Under the porcelain barrel of an outdoor 12 kV fuse, this part sheds rain, and guides and locks the fuse carrier. Heights are from the barrel's foot.

- Barrel: 105 mm outside, 82 mm bore.
- It centres a 4 mm plate with a 36 mm hole, underside at +62 mm.
- The carrier enters from below: 13 mm nose, 28 mm body, then a 32 mm cylinder, centred just under the plate. Lower parts' radius: 18 mm up to +34 mm, 26 mm to +28, 30 mm to +25, 33 mm to +22.
- A 69 mm plug has two opposite lugs, 86 mm across and 24 degrees wide, from -6 to -2 mm. A 45 degree turn locks them.
- The blown indicator reaches -66.5 mm, and 25 mm must show.
- The lugs bring 150 N, and an estimated 1.3 kN blow downward. Hot arc gas passes through.
- Yearly need: 20,000.

Rain cover, throat, locking deck, funnel and guide are one compression moulding in polyester compound. It resists tracking where arc gas passes, and one piece saves joints. Most walls are 3 to 3.5 mm.

The throat is 76 mm outside, which leaves 3 mm for cement in the barrel. Inside it is 70 mm, so the 28 mm carrier can stray 21 mm off the axis. A 45 degree funnel therefore leads it to a guide that narrows to 32.6 mm. A 35.8 mm spigot above centres the plate.

The lugs rise through two 30 degree gates and turn onto a 3 mm deck, helped by ramps 1.5 mm deep. Each lug rests on about 80 mm², so the blow presses with 1,300 / 160 = 8 MPa. The deck's bending under it must be tested. The mould's halves meet through the slots, which saves slides.

The rim hangs 38 mm below the barrel, so 28.5 mm of indicator shows.

The part in FreeCAD (millimetres):

```python
"""Skirt. A flared rain skirt. Its throat is cemented in the barrel and narrows to the carrier's guide, whose spigot holds the plate.

Here z = 0 is the skirt's rim, and the barrel's foot is at z = 38."""

import math

import FreeCAD as App
import Part
from FreeCAD import Vector

EDGE = 0.5  # the windows end this far below the barrel's foot, and are this much larger in diameter than the throat's outside
DRAFT = 0.6  # of the mouldings
SLOPE = math.tan(math.radians(DRAFT))
SKIRT_D, SKIRT_TOP_D, SKIRT_H, SKIRT_WALL = 120, 99, 38, 3.5
THROAT_D, THROAT_WALL, FUNNEL_Z, GUIDE_D, SPIGOT_D = 70, 3, 61, 32.6, 35.8
DECK_Z, DECK_T, TRACK_D = 28, 3, 92
LUG_D = 86
LUG_ARC = 24
LUG_PLAY = 1
LOCK_TURN = 45
GATE_ARC, RAMP_H, RAMP_L = 30, 1.5, 4
GATE_START = LOCK_TURN - GATE_ARC / 2
PLATE_Z = 104
PLATE_T = 4

ORIGIN, AXIS = Vector(0, 0, 0), Vector(0, 0, 1)


def turned(*corners):
    """A solid about z from its (radius, height) corners; a third number rounds that corner."""
    points = [Vector(corner[0], 0, corner[1]) for corner in corners]
    bends = []  # start, middle and end of each corner
    for i, corner in enumerate(corners):
        point = points[i]
        if len(corner) == 2:
            bends.append((point, None, point))
            continue
        radius = corner[2]
        back = (points[i - 1] - point).normalize()
        ahead = (points[(i + 1) % len(points)] - point).normalize()
        half = back.getAngle(ahead) / 2
        setback = radius / math.tan(half)
        middle = point + (back + ahead).normalize() * (radius / math.sin(half) - radius)
        bends.append((point + back * setback, middle, point + ahead * setback))

    edges = []
    for i, (start, middle, end) in enumerate(bends):
        if middle is not None:
            edges.append(Part.Arc(start, middle, end).toShape())
        edges.append(Part.LineSegment(end, bends[(i + 1) % len(bends)][0]).toShape())
    return Part.Face(Part.Wire(edges)).revolve(ORIGIN, AXIS, 360)


def sectors(inner_d, outer_d, low, high, start, arc):
    """Two opposite parts of a ring; they begin start degrees from the y axis and run clockwise, as the carrier unlocks."""
    r1, r2 = inner_d / 2, outer_d / 2
    outline = Part.makePolygon([Vector(r1, 0, low), Vector(r2, 0, low), Vector(r2, 0, high),
                                Vector(r1, 0, high), Vector(r1, 0, low)])
    sector = Part.Face(outline).revolve(ORIGIN, AXIS, arc)
    first, second = [sector.rotated(ORIGIN, AXIS, side - start - arc) for side in (90, 270)]
    return first.fuse(second)


def bayonet_slots():
    """The windows in the throat along which the lugs turn, and the gates in the deck that let them out."""
    window = sectors(GUIDE_D, THROAT_D + 2 * THROAT_WALL + EDGE, DECK_Z, SKIRT_H - EDGE, -LUG_ARC / 2, LUG_ARC + LOCK_TURN)
    gate = sectors(GUIDE_D, LUG_D + 2 * LUG_PLAY, DECK_Z, DECK_Z + DECK_T, GATE_START, GATE_ARC)
    return window.fuse(gate).removeSplitter()


deck, under = DECK_Z + DECK_T, PLATE_Z - PLATE_T
inside = SKIRT_D / 2 - SKIRT_WALL - (SKIRT_D - SKIRT_TOP_D) / 2 * DECK_Z / SKIRT_H
throat = THROAT_D / 2 - (FUNNEL_Z - DECK_Z) * SLOPE
neck_z, rise = FUNNEL_Z + (THROAT_D - GUIDE_D) / 2, THROAT_WALL * math.tan(math.radians(22.5))
neck = GUIDE_D / 2 + (PLATE_Z - neck_z) * SLOPE
skirt = turned((SKIRT_D / 2 - SKIRT_WALL, 0, 1), (SKIRT_D / 2, 0, 1), (SKIRT_TOP_D / 2, SKIRT_H, 0.5),
               (TRACK_D / 2 + 0.2, SKIRT_H), (TRACK_D / 2, deck, 1), (THROAT_D / 2 + THROAT_WALL, deck),
               (throat + THROAT_WALL, FUNNEL_Z + rise, 5), (neck + THROAT_WALL, neck_z + rise, 3), (GUIDE_D / 2 + THROAT_WALL, under),
               (SPIGOT_D / 2, under), (SPIGOT_D / 2, PLATE_Z - 1), (GUIDE_D / 2, PLATE_Z - 1),
               (neck, neck_z, 6), (throat, FUNNEL_Z, 2), (THROAT_D / 2, DECK_Z, 1), (inside, DECK_Z, 2))
skirt = skirt.cut(bayonet_slots())

# the ramps that lead the lugs onto the deck
x = THROAT_D / 2
outline = Part.makePolygon([Vector(x, 0, deck), Vector(x, 0, deck - RAMP_H), Vector(x, RAMP_L, deck), Vector(x, 0, deck)])
ramp = Part.Face(outline).extrude(Vector((LUG_D - THROAT_D) / 2 + LUG_PLAY, 0, 0))
for side in (90, 270):
    skirt = skirt.cut(ramp.rotated(ORIGIN, AXIS, side - GATE_START))

result = skirt.removeSplitter()
Part.show(result)
```
